Each of the two drive wheels of a robot vacuum cleaner needs an axle that carries the wheel outside its gear case and the last gear inside it. Positions run from the gear-side face of a 6 × 13 × 5 ball bearing, positive toward the gears. The bearing fills -5 to 0, and the plastic wheel hub -18.75 to -5. The plastic gear must stop at 7.3 and has a hub 4.8 long. A bush of 6 × 9 × 4 sits at 12.4 to 16.4, where its seat is closed. The axle is put in from the gear side, after the bearing, through a 10.6 mm hole in the case. The wheel carries up to 18 N at -9.75 and takes 0.5 N m. It works in grease at one end and house dust at the other; 200,000 a year.

The wheel end has to pass through the bearing and then hold a plastic hub against 0.5 N m. So I step it down from 6 to 5.4 mm and knurl it there; the raised knurl still passes the 6 mm bore. A second knurl holds the gear.

Between them a 7.6 mm collar runs from 0 to 7.3. One face rests on the bearing's inner ring and the other stops the gear, so no spacer or clip is needed.

Stress does not set the size. In the 5.4 mm section at the bearing, 18 N at 4.75 mm bends with about 6 MPa and 0.5 N m twists with 16 MPa.

At 200,000 a year I have it cold-headed from C10C wire: the collar is upset, the end reduced and the knurls rolled, with hardly any scrap. Zinc plating keeps rust off. It ends at 16, 0.4 mm short of the closed seat.

The model, in CadQuery:

```python
"""Wheel axle."""

import cadquery as cq

TYRE_W = 18
CASE_W = 16
WHEEL_MID = -9.75
AXLE_D = 6
GEAR_Z = 2.5

OUTPUT_Z = 4.8
BEARING = 6, 13, 5  # 686
AXLE_END_D = 5.4
AXLE_Z = WHEEL_MID - TYRE_W / 2 + 2, CASE_W
AXLE_COLLAR = GEAR_Z + OUTPUT_Z
AXLE_PROFILE = [(0, AXLE_Z[0]), (AXLE_END_D / 2 - 0.4, AXLE_Z[0]), (AXLE_END_D / 2, AXLE_Z[0] + 0.7), (AXLE_END_D / 2, -BEARING[2]), (AXLE_D / 2, 0.5 - BEARING[2]), (AXLE_D / 2, 0),
                (3.8, 0), (3.8, AXLE_COLLAR), (AXLE_D / 2, AXLE_COLLAR), (AXLE_D / 2, AXLE_Z[1] - 0.5), (AXLE_D / 2 - 0.3, AXLE_Z[1]), (0, AXLE_Z[1])]

result = cq.Workplane("XZ").polyline(AXLE_PROFILE).close().revolve(360, (0, 0), (0, 1))
```
